A gripper hangs from the arm's head on an upright post, and its height must be adjustable when the machine is set up. Heights count from the head's upper pin.

The head has a flat plate from 24 mm above to 130 mm below; its face is 25 mm from the wrist's axis. A second plate clamps the post against it with six M8 screws, in two rows 60 mm apart, tightened to 10 N m. At the bottom, the post is joined to a round flange whose upper face is 172 mm below the pin. Four air tubes, two of 6 mm and two of 4 mm, come in at the top and run down the axis.

About 60 kg hangs from it. Someone may also push the gripper sideways with 200 N, 459 mm below the head.

Clamping on flat faces allows any height and stops the post from turning, so I use square hollow section. Half its width must be 25 mm, so it is 50 × 50 mm, which also passes between the two rows of screws. The hollow leaves 42 mm for the tubes.

Each screw pulls with about 6 kN, and six squeeze the post with 37 kN. The two side walls carry that: 2 × 4 × 154 mm gives 30 MPa, so a 4 mm wall won't crush. Even with friction of only 0.1 on both faces the clamp holds 7 kN, against 0.6 kN of weight.

The sideways push bends the post with 92 N m, or about 9 MPa.

The length is 196 mm, from the flange to the top of the head, so the whole clamp bears on it at the normal height. It is sawn from S355 with no further machining.

CAD program (build123d, mm):

```python
"""Wrist post. Its lower end, on the flange, is z = 0, which lies 172 mm below the head's upper pin."""

from build123d import *

WR_L = 90
WR_Z = -270
FLANGE_T = 8
HEAD_TOP = 24
POST, POST_WALL, POST_R = 50, 4, 6
POST_Z = WR_Z + WR_L + FLANGE_T
CUT = Mode.SUBTRACT


def box_section(plane, w, h, wall, r):
    with BuildSketch(plane, mode=Mode.PRIVATE) as sketch:
        RectangleRounded(w, h, r)
        RectangleRounded(w - 2 * wall, h - 2 * wall, r - wall, mode=CUT)
    return sketch.sketch


POST_L = HEAD_TOP - POST_Z

with BuildPart() as part:
    extrude(box_section(Plane.XY, POST, POST, POST_WALL, POST_R), amount=POST_L)

result = part.part
```
